In a drone's left wing, the aileron's servo sits in a foam pocket that can't hold screws, so it needs a housing. The centre of the servo's output is the datum, 10 mm inside the wing's underside; x runs aft and y toward the tip. The servo lies flat, 30 × 35 × 10 mm, with its body on the tip side of its arm. Its two lugs are 2 mm thick, with screws at x = −27 and 11, y = 21. A flat cover on the wing's underside has four holes on a 62 × 46 mm rectangle centred at x = −7, y = 22. All six are 2.2 mm tapping screws, 6.5 mm long in the lugs and 9.5 mm in the cover. The lead arrives from the front at y = 34 with an 8 × 4 mm plug. The arm is 22 mm long and the servo gives up to 0.75 N·m. The rod slopes 14 to 16° away from the wing toward the aileron's horn, so it pulls with 35 N at mid-travel and 56 N with the arm 36° aft, where its lever is down to 13.5 mm. The foam allows a pocket 20 mm deep. Forty are needed a year.

The housing's task is to turn screw forces into a large bonded area, because foam can't hold a thread. A tray printed in PA12 powder does this with thin walls and needs no mould.

It measures 72 × 56 mm outside and is 16.2 mm deep, with 1.2 mm walls and floor. The servo rests on the floor, which puts its output 10 mm below the surface. The corners are rounded by 6.5 mm, so a router can cut the matching pocket.

Two short posts, 6 mm across, stand under the lugs. The servo's 0.75 N·m over their 38 mm spacing gives about 20 N along each screw. The rod's 56 N pulls 21 mm to one side of them, so it also pushes a screw sideways with up to 40 N. Its slope pulls the servo out of the tray with 16 N as well; the servo's tip-side edge then bears on the floor, and the front screw takes about 26 N along its length. Four full-height posts in the corners take the cover's screws. All have 1.7 mm pilot holes for thread-cutting screws, so no inserts are needed.

A 10 mm hole in the front wall passes the lead's plug, whose diagonal is 8.9 mm. The servo can then be changed from below without opening the wing.

CAD program (OpenSCAD, mm):

```openscad
// Servo well left. z points down, out of the wing, whose underside lies at z = 10.

$fn = 96;
eps = 0.01;

SIDES = [-1, 1];
CORNER = 6.5;
PLUG_WAY = 10;
HINGE_DEPTH = 10;
SERVO = [30, 35, 10];
SERVO_LUGS = [-27, 11];
SERVO_LUG_Y = -21;
SERVO_LEAD_Y = -34;
WELL = [72, 56];
WELL_AT = [-7, -22];
WELL_SCREWS = [62, 46];
WELL_FLOOR = 1.2;
PILOT_HOLE = 1.7;

// The well's outline, with the corners that a cutter leaves.
module well_outline(play = 0) {
    translate(WELL_AT)
        offset(r = CORNER + play)
            square(WELL - 2 * [CORNER, CORNER], center = true);
}

module at_well_screws() {
    for (x = SIDES, y = SIDES)
        translate([WELL_AT[0] + x * WELL_SCREWS[0] / 2, WELL_AT[1] + y * WELL_SCREWS[1] / 2, 0])
            children();
}

module at_servo_lugs() {
    for (x = SERVO_LUGS)
        translate([x, SERVO_LUG_Y, 0])
            children();
}

module pilot_hole() {
    translate([0, 0, -10])
        cylinder(d = PILOT_HOLE, h = 10 + eps);
}

module servo_well() {
    floor_z = -SERVO[2] / 2;

    difference() {
        union() {
            difference() {
                translate([0, 0, floor_z - WELL_FLOOR])
                    linear_extrude(HINGE_DEPTH - floor_z + WELL_FLOOR)
                        well_outline();
                translate([0, 0, floor_z])
                    linear_extrude(HINGE_DEPTH - floor_z + eps)
                        well_outline(-1.2);
            }
            at_well_screws()
                translate([0, 0, floor_z - eps])
                    cylinder(r = 3.6, h = HINGE_DEPTH - floor_z + eps);
            at_servo_lugs()
                translate([0, 0, floor_z - eps])
                    cylinder(r = 3, h = -1 - floor_z + eps);
        }
        at_well_screws()
            translate([0, 0, HINGE_DEPTH])
                pilot_hole();
        at_servo_lugs()
            translate([0, 0, -1])
                pilot_hole();
        translate([-50, SERVO_LEAD_Y, 1])
            rotate([0, 90, 0])
                cylinder(d = PLUG_WAY, h = 12);
    }
}

mirror([0, 1, 0])
    servo_well();
```
